In the feed drive of a lathe carriage, this part is turned by a gear with 3 N m and drives a bronze worm wheel, which pushes back along the part's axis with up to 1,020 N either way. The wheel has 70 teeth of module 1.5, cut with a profile shift of 0.15 mm for a single-start right-hand worm at a lead angle of 3.2 degrees; its axis lies 66 mm above. Measured to the right from the face of the left bearing wall, which has a 15 mm bore 20 mm deep, there follow a thrust bearing 15 x 28 x 9 at 0 to 9 mm, the wheel's axis at 27, the gear's hub (bore 30, 8 mm key) at 130 to 154, a second such thrust bearing at 223 to 232, and a plug with a 15 mm bore 14 mm deep; from 52 to 111 mm a flat trip finger is later lowered past the part, 10.45 mm in front of its axis; the part enters from the right through the gear, runs in oil, and is needed 300 times a year.

The order of assembly sets the worm's diameter. It has to pass through the gear's 30 mm bore, and a pitch diameter of 26.7 mm gives 29.7 mm over the thread. The same diameter gives the lead angle of 3.2 degrees for which the wheel is cut.

The thread's root is 23 mm across. A separate worm keyed on a 15 mm shaft would have 1.7 mm left over its keyway, so thread and shaft are one piece, 260 mm long.

It is 16MnCr5, turned with its thread, case-hardened to 60 HRC and ground on its seats and on the flanks of its thread, since hardening bends it a little and leaves them rough. A hard worm wears little against a bronze wheel.

- **Thread:** 24 mm long, about five pitches of 4.71 mm.
- **Thrust:** 22 mm shoulders next to both 15 mm journals pass the 1,020 N to one thrust bearing or the other.
- **Gear seat:** 30 mm in diameter and 32 long, with a 28 mm key seat.

The neck between thread and gear seat is 19 mm, so that the trip finger passes it with 0.95 mm to spare.

The part in CadQuery (millimetres):

```python
"""Worm, along z, which points to the right; z = 0 is the middle of the thread, 25.35 mm to the right of the left bearing wall's face."""

import math
import cadquery as cq


def heading(a, b):
    return math.degrees(math.atan2(b[1] - a[1], b[0] - a[0]))


def meshing(teeth, at, spin, other_teeth, other_at):
    """The angle at which the other gear stands in mesh."""
    line = heading(at, other_at)
    return (line + 180 - (180 - teeth * (line - spin)) / other_teeth) % (360 / other_teeth)


KEY = {12: (4, 4, 2.5, 1.8), 15: (5, 5, 3, 2.3), 20: (6, 6, 3.5, 2.8), 25: (8, 7, 4, 3.3), 30: (8, 7, 4, 3.3), 38: (10, 8, 5, 3.3),
       32: (8, 7, 2, 5), 40: (8, 7, 4, 3.3), 102: (12, 8, 5, 3.3)}  # by shaft: width, height, depth in the shaft, in the hub
SLIP = 0.03
THRUST = {51102: (15, 28, 9), 51104: (20, 35, 10)}
ROD_Y = -195
FEED_AXIS = (ROD_Y, 700)
APRON_X = (1205, 1610)
PINION_AT = (1287.5, 799)
SELECTOR_AT = (1380.85, 766)
WORM_AXIS = (-251.25, 700)
WORM_MODULE = 1.5
WORM_D = 26.7
WORM_TEETH = 70
ROD_GEAR_X, ROD_GEAR_TEETH, WORM_GEAR_TEETH = 1484, 28, 47
WORM_RIB_X = (1334, 1354)
WORM_LONG = 24
WORM_JOURNAL = 16
WORM_PLUG_X = APRON_X[1] - 24
WORM_SPIN = meshing(ROD_GEAR_TEETH, FEED_AXIS, 0, WORM_GEAR_TEETH, WORM_AXIS)
PINION_SPIN = 90
SELECTOR_SPIN = meshing(72, PINION_AT, PINION_SPIN, 60, SELECTOR_AT)
WORM_X = SELECTOR_AT[0] + math.pi * WORM_MODULE * math.remainder((SELECTOR_SPIN + 90) * WORM_TEETH - 90 + WORM_SPIN, 360) / 360


def stepped(start, *steps, edge=0.5):
    """A shaft along z: each step is (diameter, where it ends); both ends are chamfered."""
    points, z = [], start
    for d, end in steps:
        points += [(d / 2, z), (d / 2, end)]
        z = end
    first, last = points[0][0], points[-1][0]
    profile = [(0, start), (first - edge, start), (first, start + edge), *points[1:-1], (last, z - edge), (last - edge, z), (0, z)]
    return cq.Workplane("XZ").polyline(profile).close().revolve(360, (0, 0, 0), (0, 1, 0))


def helical_groove(pitch_d, lead, deep, high, flank, span):
    """The groove of a right-hand trapezoidal thread along z, one solid per turn; it crosses +x at z = 0."""
    lean, r, half = math.tan(math.radians(flank)), pitch_d / 2, lead / 4
    section = [(r - deep, -half + deep * lean), (r + high, -half - high * lean), (r + high, half + high * lean), (r - deep, half - deep * lean)]
    turn = cq.Workplane("XZ").polyline(section).close().sweep(cq.Wire.makeHelix(lead, lead, r), isFrenet=True)
    turns = range(math.floor(span[0] / lead) - 1, math.ceil(span[1] / lead) + 1)
    return turn.newObject([turn.val().moved(cq.Location((0, 0, k * lead))) for k in turns])


def worm_blank():
    journal, _, wide = THRUST[51102]
    steps = [(journal - SLIP, WORM_RIB_X[1] + wide), (22, WORM_X - WORM_LONG / 2), (WORM_D + 2 * WORM_MODULE, WORM_X + WORM_LONG / 2), (19, ROD_GEAR_X - 1), (30, ROD_GEAR_X + 31),
             (22, WORM_PLUG_X - wide), (journal - SLIP, WORM_PLUG_X + 12)]
    shaft = stepped(WORM_RIB_X[1] - WORM_JOURNAL - WORM_X, *[(d, x - WORM_X) for d, x in steps])
    width, _, deep, _ = KEY[30]
    keyseat = (
        cq.Workplane("YZ", origin=(30 / 2 - deep, 0, ROD_GEAR_X + 15 - WORM_X))
        .slot2D(28, width, 90)
        .extrude(deep)
    )
    return shaft.cut(keyseat)


lead = math.pi * WORM_MODULE
groove = helical_groove(WORM_D, lead, 1.25 * WORM_MODULE, 1.2 * WORM_MODULE, 20, (-WORM_LONG / 2, WORM_LONG / 2))
worm = worm_blank().cut(groove, clean=False)

result = worm
```
